The piston drives a small gripper both ways on 1.5 to 7 bar air, 150 cycles a minute. Heights are in mm from its lower stop, a 14 mm boss on the end cap.

It runs in a 25 bore. The chamber's flat roof is at 18, with an 8.3 rod hole chamfered to 8.9, and is the upper stop; the travel is 5.2. Air enters through 1.5 drillings centred at −0.5 and 17, which the seal must not cross in use.

It carries three bought rings: a seal 25 × 18 × 2.4, a slit guide ring 25 × 22 × 2.4, and a slit magnet ring 24.5 × 20 × 2.4 for switches outside the bore.

A hollow 7.96 rod is clamped on top by an M4 socket screw from below, with a bonded washer 4.5 × 7 × 1 under its head and an O-ring 8 × 1 round the rod. No air may pass through the joint. The push is 344 N; at worst the guide ring takes 210 N sideways. We make 1,000 a year.

Chamber less travel gives the length: 18 − 5.2 = 12.8 mm. I turn the piston from 6061 bar, with its grooves and rod seat in one chucking so they run true, and anodise it. Aluminium also leaves the magnet's field alone.

The outside is 24.6 mm, 0.2 clear of the bore, so only seal and guide ring touch. The guide ring sits lowest, farthest from the rod; 210 N on 25 × 2.4 mm is 3.5 MPa. The seal comes next, then the magnet.

A 14 mm boss, 1.5 high, meets the roof and keeps the face open to the upper drilling.

The rod sits 3.5 mm deep, with a 9.55 mm groove that squeezes its O-ring by 0.2. From below, an 8.5 mm counterbore hides the screw head. A 7.2 mm recess centres the washer, and the 4.1 mm hole leaves its lip a seat. The web between is 2.9 mm.

CAD program (OpenSCAD, mm):

```openscad
// Piston.

$fn = 96;

LEAD = 0.3;
SEAL_LEAD = 30;  // angle from the axis of the cone that leads the bonded washer into its recess
BORE = 25;
JAW_STROKE = 3;
RAMP = 30;  // the rod carries a wedge that moves the jaws; its ramps lean so far from the axis
SLOPE = tan(RAMP);
TRAVEL = JAW_STROKE / SLOPE;
CHAMBER_H = 18;
ROD_D = 8;  // bore of the rod seat, H7
// only seal and guide ring touch the bore
PISTON_D = BORE - 0.4;
PISTON_H = CHAMBER_H - TRAVEL;
// stop bosses on piston and cap let the air onto the faces
BOSS_D = 14;
UPPER_BOSS_H = 1.5;
// for a guide ring 25 x 22 x 2.4
BAND_GROOVE_Z = 1;
BAND_GROOVE_D = 22;
BAND_GROOVE_W = 2.5;
// for a piston seal 25 x 18 x 2.4
SEAL_GROOVE_Z = 4.4;
SEAL_GROOVE_D = 18;
SEAL_GROOVE_W = 2.65;
MAGNET_GROOVE_Z = 7.9;
MAGNET_GROOVE_D = 20;
MAGNET_GROOVE_W = 2.5;
BOLT_CBORE_D = 8.5;
BOLT_CBORE_H = 6.4;
PISTON_SEAT_H = 3.5;
// centres the bonded seal 4.5 x 7 x 1 within 0.1
WASHER_SEAT_D = 7.2;
WASHER_SEAT_H = 0.8;
PISTON_HOLE_D = 4.1;  // leaves 0.2 of seat inside that seal's lip
// for an O-ring 8 x 1
JOINT_GROOVE_D = 9.55;
JOINT_GROOVE_W = 1.3;
JOINT_GROOVE_Z = PISTON_H - (PISTON_SEAT_H + JOINT_GROOVE_W) / 2;

// Length of a lead-in over a step.
function cone(step) = step / tan(SEAL_LEAD);

// The four corners of a groove in a half section, from z over width;
// a negative width runs downwards.
function groove(r, floor_d, z, width) =
    [[r, z], [floor_d / 2, z], [floor_d / 2, z + width], [r, z + width]];

r = PISTON_D / 2;
boss = BOSS_D / 2;
rod = ROD_D / 2;
hole = PISTON_HOLE_D / 2;
cbore = BOLT_CBORE_D / 2;
washer = WASHER_SEAT_D / 2;
top = PISTON_H - UPPER_BOSS_H;
seat_z = PISTON_H - PISTON_SEAT_H;
washer_z = BOLT_CBORE_H - WASHER_SEAT_H;

module piston() {
    rotate_extrude()
        polygon(concat(
            // outside, upwards
            [[cbore + LEAD, 0], [r - LEAD, 0], [r, LEAD]],
            groove(r, BAND_GROOVE_D, BAND_GROOVE_Z, BAND_GROOVE_W),
            groove(r, SEAL_GROOVE_D, SEAL_GROOVE_Z, SEAL_GROOVE_W),
            groove(r, MAGNET_GROOVE_D, MAGNET_GROOVE_Z, MAGNET_GROOVE_W),
            [[r, top - LEAD], [r - LEAD, top], [boss, top], [boss, PISTON_H]],
            // bore, downwards
            [[rod + LEAD, PISTON_H], [rod, PISTON_H - LEAD]],
            groove(rod, JOINT_GROOVE_D, JOINT_GROOVE_Z + JOINT_GROOVE_W, -JOINT_GROOVE_W),
            [[rod, seat_z], [hole, seat_z],
             [hole, BOLT_CBORE_H], [washer, BOLT_CBORE_H], [washer, washer_z],
             [cbore, washer_z - cone(cbore - washer)], [cbore, LEAD]]
        ));
}

piston();
```
